A dispenser's nozzle cap must not get lost or touch the bench. This part ties it to the spout and lets it hang out of the way.

- Cap, standing upright: groove 9.7 mm diameter and 2 mm wide, between shoulders of 11.4 above and 10.8 below. The cap tapers to 7 mm at its lower end. It must turn freely while it is unscrewed.
- Anchor: two cheeks, 2.7 mm apart at their open ends and 2.5 at their root, level with the groove. Each has a horizontal slot 2.1 mm high, its round ends centred 68.5 and 65.5 mm from the cap's axis.
- The cap drops 20 mm straight down before it clears the nozzle, then swings down beside the bottle.
- Load: the cap's weight and careless tugs.
- Drips and vapour of hydrochloric acid, dilute nitric acid and hydrogen peroxide, ethanol, 15 to 40 °C.
- 3,000 needed yearly.

Polypropylene bends repeatedly without cracking and resists the acid, so strap, eye and pivot can be one flat moulding, parted through its middle.

The eye has a 10 mm bore, loose on the 9.7 mm groove so that the cap can turn. It is 1.6 mm thick in the 2 mm groove. It goes on over the cap's tapered end and stretches 8% once to pass the 10.8 mm shoulder. A small nib on its far side gives a fingertip something to push.

The strap is 2.2 mm wide and 1.6 thick. At the anchor it becomes a flat lug, 2.2 mm thick, with a 1.8 mm pin across it. The pin is 3.8 mm long, so with the lug centred each end catches at least 0.5 mm in its cheek. With only the 0.2 mm bevels on its ends it wouldn't snap in, as 3.4 mm of full-width pin would meet a 2.7 mm gap. So each end also has a ramp on the side away from the cap, which goes in first: 30° to the strap, starting 1.2 mm from the pin's middle. The pin enters 2.4 mm wide and spreads the cheeks by 3.8 - 2.7 = 1.1 mm until it drops into the slots. The ramps stop short of the side toward the cap, which takes the tugs.

The pin sits 68.5 mm from the cap's axis. When the cap has dropped 20 mm, the slanting strap spans only √(68.5² - 20²) = 65.5 mm sideways. The pin slides the full 3 mm available, and the strap needn't stretch.

The model, in FreeCAD:

```python
"""Tether. A strap from its pivot to the eye round the cap, which is its origin. The open cap swings down on it and hangs beside the bottle."""

import math

import FreeCAD as App
import Part
from FreeCAD import Vector

BEND_X = 118
BEND_R = 15.5
TIP_X = BEND_X + BEND_R
EYE_D = 13.5
EYE_BORE = 10
STRAP_T = 1.6
STRAP_W = 2.2
PIVOT_X = 65
PIVOT_D = 1.8
PIVOT_CATCH = 0.6
CHEEK_GAP = 2.6
STRAP_ROOT, STRAP_X, NIB = 3.2, 72, 1.5
RAMP_ANGLE, RAMP_FROM = 30, 1.2  # the pin's ramps: their angle to the strap, and their start from the pin's middle


def rod(d, start, end, origin, way, taper=0):
    """A round bar from start to end along way; with taper it narrows toward its end."""
    base, length = origin + way * start, end - start
    if not taper:
        return Part.makeCylinder(d / 2, length, base, way)
    return Part.makeCone(d / 2, d / 2 - length * math.tan(math.radians(taper)), length, base, way)


root, pivot, pin = STRAP_X - TIP_X, PIVOT_X - TIP_X, CHEEK_GAP / 2 + PIVOT_CATCH

# the strap, the eye and its nib in one outline
z, eye_r, half_w, nib_r = -STRAP_T / 2, EYE_D / 2, STRAP_W / 2, 1
neck_x = -math.sqrt(eye_r**2 - half_w**2)
nib_x = math.sqrt(eye_r**2 - nib_r**2)
nib_end = eye_r + NIB - nib_r
outline = Part.Wire([
    Part.LineSegment(Vector(root, -half_w, z), Vector(neck_x, -half_w, z)).toShape(),
    Part.Arc(Vector(neck_x, -half_w, z), Vector(0, -eye_r, z), Vector(nib_x, -nib_r, z)).toShape(),
    Part.LineSegment(Vector(nib_x, -nib_r, z), Vector(nib_end, -nib_r, z)).toShape(),
    Part.Arc(Vector(nib_end, -nib_r, z), Vector(nib_end + nib_r, 0, z), Vector(nib_end, nib_r, z)).toShape(),
    Part.LineSegment(Vector(nib_end, nib_r, z), Vector(nib_x, nib_r, z)).toShape(),
    Part.Arc(Vector(nib_x, nib_r, z), Vector(0, eye_r, z), Vector(neck_x, half_w, z)).toShape(),
    Part.LineSegment(Vector(neck_x, half_w, z), Vector(root, half_w, z)).toShape(),
    Part.LineSegment(Vector(root, half_w, z), Vector(root, -half_w, z)).toShape(),
])
strap = Part.Face(outline).extrude(Vector(0, 0, STRAP_T))
strap = strap.cut(Part.makeCylinder(EYE_BORE / 2, STRAP_T + 2, Vector(0, 0, z - 1)))
# all edges of the top and bottom, but for those at the root
rims = [e for e in strap.Edges if e.BoundBox.ZLength < STRAP_T / 2 and e.CenterOfMass.x > root + 0.01]
strap = strap.makeFillet(0.5, rims)

parts = [rod(STRAP_ROOT, root, root + 7, Vector(0, 0, 0), Vector(1, 0, 0), 6)]

# a flat lug between the cheeks
lug_r, lug_end, y = (STRAP_ROOT - 0.2) / 2, root - 0.6, -STRAP_W / 2
lug = Part.Wire([
    Part.Arc(Vector(pivot, y, -lug_r), Vector(pivot - lug_r, y, 0), Vector(pivot, y, lug_r)).toShape(),
    Part.LineSegment(Vector(pivot, y, lug_r), Vector(lug_end, y, lug_r)).toShape(),
    Part.Arc(Vector(lug_end, y, lug_r), Vector(lug_end + lug_r, y, 0), Vector(lug_end, y, -lug_r)).toShape(),
    Part.LineSegment(Vector(lug_end, y, -lug_r), Vector(pivot, y, -lug_r)).toShape(),
])
parts.append(Part.Face(lug).extrude(Vector(0, STRAP_W, 0)))

front, slope = pivot - PIVOT_D / 2, math.tan(math.radians(RAMP_ANGLE))
for way in (-1, 1):  # the pin snaps into the cheeks' slots, and slides in them as the cap comes off
    side = Vector(0, way, 0)
    end = rod(PIVOT_D, 0, pin - 0.2, Vector(pivot, 0, 0), side)
    end = end.fuse(rod(PIVOT_D, pin - 0.2, pin, Vector(pivot, 0, 0), side, 60))
    # the ramp that spreads the cheeks, on the side that goes in first
    ramp = Part.makePolygon([Vector(front + x, way * (RAMP_FROM + rise * slope), -1)
                             for x, rise in ((-1, -1), (3, 3), (-1, 3), (-1, -1))])
    parts.append(end.cut(Part.Face(ramp).extrude(Vector(0, 0, 2))))

result = strap.multiFuse(parts).removeSplitter()
Part.show(result)
```
